- Carries a wound ring choke, the mains filter of a motor drive, on a circuit board and leads its wire ends into the board.
- Datum: the ring's axis and the board's face, z = 0.
- The ring lies flat: 48.4 mm outside, 26.6 bore, 25 high. Its core weighs at most 130 g.
- Three windings sit on it with their middles at 72, 192 and 312°. Each is 17 mm wide and adds 2.7 mm all round the ring's section. In the bore, neighbouring windings come within 3.7 mm; they carry different phases of 400 V and must stay apart.
- Twelve bare ends, 2.5 mm thick, go straight down: for each winding two at radius 25.55, -16 and -7° from its middle, and two at radius 11.95, +16 and +36°. The board's holes for them are 2.8 mm.
- Nearby parts leave a radius of 29.5 mm free.
- Warm copper, cabinet air of 40 °C, flame-retardant; 20,000 a year.

The wires run under the ring as well as over it, so the ring can't simply lie on a plate. I mould a plate with a three-armed star on it.

- **Star:** its arms are 2 mm thick at the plate, 1.5 at the top, and stand midway between the windings. Under the ring they are 2.7 mm high, just enough for the wire to pass. Inside the bore they go on up to the ring's top, where they centre it and stand in the 3.7 mm gaps between the phases.
- **Plate:** 2 mm thick and 56.6 mm across. That leaves 1.4 mm of rim outside the outer wire holes, 1.1 at their chamfers, and stays inside the free radius.
- **Holes:** twelve of 2.7 mm, 0.1 clear round each wire. They hold the stiff ends in the board's pattern while the choke is set down. The board's 2.8 mm holes forgive only 0.15 mm; in holes of 3.1 mm an end could stand 0.3 out of place. A 0.3 mm chamfer on top leads the wires in.
- **Feet:** three, 2 mm high, so it can't rock on the board.

PA6-GF30 V0 stands the copper's warmth and is flame-retardant. Star and holes draw upward, the feet downward, so two mould halves do.

CAD program (FreeCAD, mm):

```python
"""Filter base. Stands on three feet and leads the wires' ends to the board; three webs carry the ring and part the windings."""

import math
import FreeCAD as App
import Part
from FreeCAD import Vector

SNUG, LEAD_IN = 0.1, 0.3  # round each wire, less than the board's holes leave; the chamfer on its hole
DRAFT, RIB_DRAFT = 1, 0.5
ROOT_R = 0.8
SMALL_R = 0.5
FILTER_CORE = (45, 30, 20)
FILTER_BASE = 4
FILTER_PLATE = 2
FILTER_CASE = (48.4, 26.6)
FILTER_FLOOR = 2.5
FILTER_RIM, FILTER_WEB, FILTER_FOOT = 56.6, 2, 3
FILTER_WIRE = 2.5
FILTER_BUILD = 2.7
FILTER_ANGLES = (72, 192, 312)
FILTER_HIGH = FILTER_CORE[2] + 2 * FILTER_FLOOR
FILTER_TAILS = [((d + s * FILTER_BUILD) / 2, angle) for d, s, angles in zip(FILTER_CASE, (1, -1), ((-16, -7), (16, 36))) for angle in angles]
FILTER_PINS = [(r * math.cos(math.radians(a + turn)), r * math.sin(math.radians(a + turn))) for a in FILTER_ANGLES for r, turn in FILTER_TAILS]


def spread(place, pins):
    """The points (u, v), turned by so many degrees and moved; place is (x, y) or (x, y, turn), its y being called z here."""
    x, z, turn = (*place, 0)[:3]
    c, s = math.cos(math.radians(turn)), math.sin(math.radians(turn))
    return [(x + c * u - s * v, z + s * u + c * v) for u, v, *_ in pins]


def lean(depth, angle=DRAFT):
    return abs(depth) * math.tan(math.radians(angle))


def outline(z, corners):
    """A closed wire at height z through corners (u, v, radius)."""
    places, runs = [Vector(u, v, z) for u, v, _ in corners], []
    for k, (here, corner) in enumerate(zip(places, corners)):
        radius = corner[2]
        back = (places[k - 1] - here).normalize()
        on = (places[(k + 1) % len(places)] - here).normalize()
        half = back.getAngle(on) / 2
        reach, crown = radius / math.tan(half), radius / math.sin(half) - radius
        runs.append([here + back * reach, here + (back + on).normalize() * crown, here + on * reach])
    edges = []
    for run, following in zip(runs, runs[1:] + runs[:1]):
        edges.append(Part.Arc(*run).toShape())
        edges.append(Part.makeLine(run[-1], following[0]))
    return Part.Wire(edges)


def web_outline(z, inset=0):
    """The three webs in one outline, with its sides moved inwards by the inset."""
    end, side = outer / 2 - inset, FILTER_WEB / 2 - inset
    web = [(end, -side), (end, side), (lean(side, 30), side)]
    radii = (ROOT_R - inset, ROOT_R - inset, ROOT_R + inset)
    return outline(z, [(*corner, radius) for angle in FILTER_ANGLES for corner, radius in zip(spread((0, 0, angle + 180), web), radii)])


def root_edges(piece, level):
    """Where bosses rise from the face at that height."""
    return [edge for face in piece.Faces if lies_at(face, level)
            for wire in face.Wires if not wire.isSame(face.OuterWire)
            for edge in wire.Edges]


def lies_at(shape, level):
    """Whether the edge or face lies wholly at that height."""
    box = shape.BoundBox
    return abs(box.ZMin - level) < 0.001 and abs(box.ZMax - level) < 0.001


(outer, inner), seat = FILTER_CASE, FILTER_BASE + FILTER_BUILD
under = FILTER_BASE - FILTER_PLATE
top = seat + FILTER_HIGH

# Plate and feet
base = Part.makeCone(FILTER_RIM / 2, FILTER_RIM / 2 - lean(FILTER_PLATE), FILTER_PLATE, Vector(0, 0, under))
feet = [Part.makeCone(FILTER_FOOT / 2 - lean(under), FILTER_FOOT / 2, under, Vector(x, y, 0))
        for angle in FILTER_ANGLES for x, y in spread((0, 0, angle), [(outer / 2, 0)])]
base = base.multiFuse(feet).removeSplitter()
base = base.makeFillet(SMALL_R, root_edges(base, under))

# Webs
webs = Part.makeLoft([web_outline(FILTER_BASE), web_outline(top, lean(top - FILTER_BASE, RIB_DRAFT))], True, True)
base = base.fuse(webs).removeSplitter()
base = base.makeFillet(SMALL_R, root_edges(base, FILTER_BASE))

# Room for the ring
core = Part.makeCone(inner / 2, inner / 2 - lean(FILTER_HIGH, RIB_DRAFT), FILTER_HIGH, Vector(0, 0, seat))
ring = Part.makeCylinder(outer, FILTER_HIGH, Vector(0, 0, seat)).cut(core)
base = base.cut(ring)

# Holes for the wires, chamfered on top
bore = FILTER_WIRE / 2 + SNUG
holes = [Part.makeCylinder(bore, seat, Vector(x, y, 0)) for x, y in FILTER_PINS]
mouths = [Part.makeCone(bore - LEAD_IN, bore + 2 * LEAD_IN, 3 * LEAD_IN, Vector(x, y, FILTER_BASE - 2 * LEAD_IN)) for x, y in FILTER_PINS]
base = base.cut(holes).cut(mouths)

result = base
Part.show(result)
```
